In the sealing head of a biscuit wrapper, the upper jaw's bearings hang from a yoke, and the yoke hangs on two of these rods. Thin nuts on the rods, two on each, set the gap between the jaws, which is only 0.04 mm.

Heights are from the yoke's underside. The yoke is 10 mm thick and tapped M8 right through. A fixed bridge lies from 12 to 28 mm, with an 11 mm hole for the rod. The nuts stand on the bridge and are 5 mm high each; choose their thread.

Two springs push the yoke down with 52 N/mm × 7 mm = 364 N each, and the rods share this. In a jam the yoke lifts 2 mm, and the rod must rise freely with it. The jaw turns past 3.6 mm below the yoke, and a hood limits the height to 57 mm. The room is dry, with crumbs. We need 240 a year.

The rod has to hang a yoke, let it rise and allow very fine setting. It is turned from drawn 10 mm C45 bar and blackened. The middle stays as drawn and has 0.5 mm of room all round in the bridge's hole.

The lower end has 7.5 mm of M8 thread and a 2.5 mm groove. Together they equal the yoke's thickness, so the 10 mm shoulder seats on top of the yoke and nothing stands out below towards the jaw. The groove, 6.2 mm across, is the thinnest section: 364 N / 30.2 mm² = 12 MPa from the springs.

The upper thread is M10 x 1. A turn of 15 degrees moves the yoke 0.04 mm, where the coarse 1.5 mm pitch would give 0.06. It runs from 23 to 42 mm, so it starts 5 mm below the bridge's top and ends 4 mm above the second nut, which locks the first.

The part in FreeCAD (millimetres):

```python
"""Gap rod."""

import FreeCAD as App
import Part
from FreeCAD import Vector


def stepped(start, *steps, edge=0.5):
    """A shaft along Z from start; each step is (diameter, where it ends). Both ends are chamfered."""
    cylinders, z = [], start
    for d, end in steps:
        cylinders.append(Part.makeCylinder(d / 2, end - z, Vector(0, 0, z)))
        z = end
    shaft = cylinders[0].multiFuse(cylinders[1:]).removeSplitter()
    rims = [e for e in shaft.Edges if min(abs(e.CenterOfMass.z - start), abs(e.CenterOfMass.z - z)) < 0.01]
    return shaft.makeChamfer(edge, rims)


GAP_THREAD = (23, 42)

# The yoke hangs on two of these; their nuts set the gap between the jaws at each end
result = stepped(0, (8, 7.5), (6.2, 10), (10, GAP_THREAD[0] - 2), (8.4, GAP_THREAD[0]), (10, GAP_THREAD[1]), edge=0.8)

Part.show(result)
```
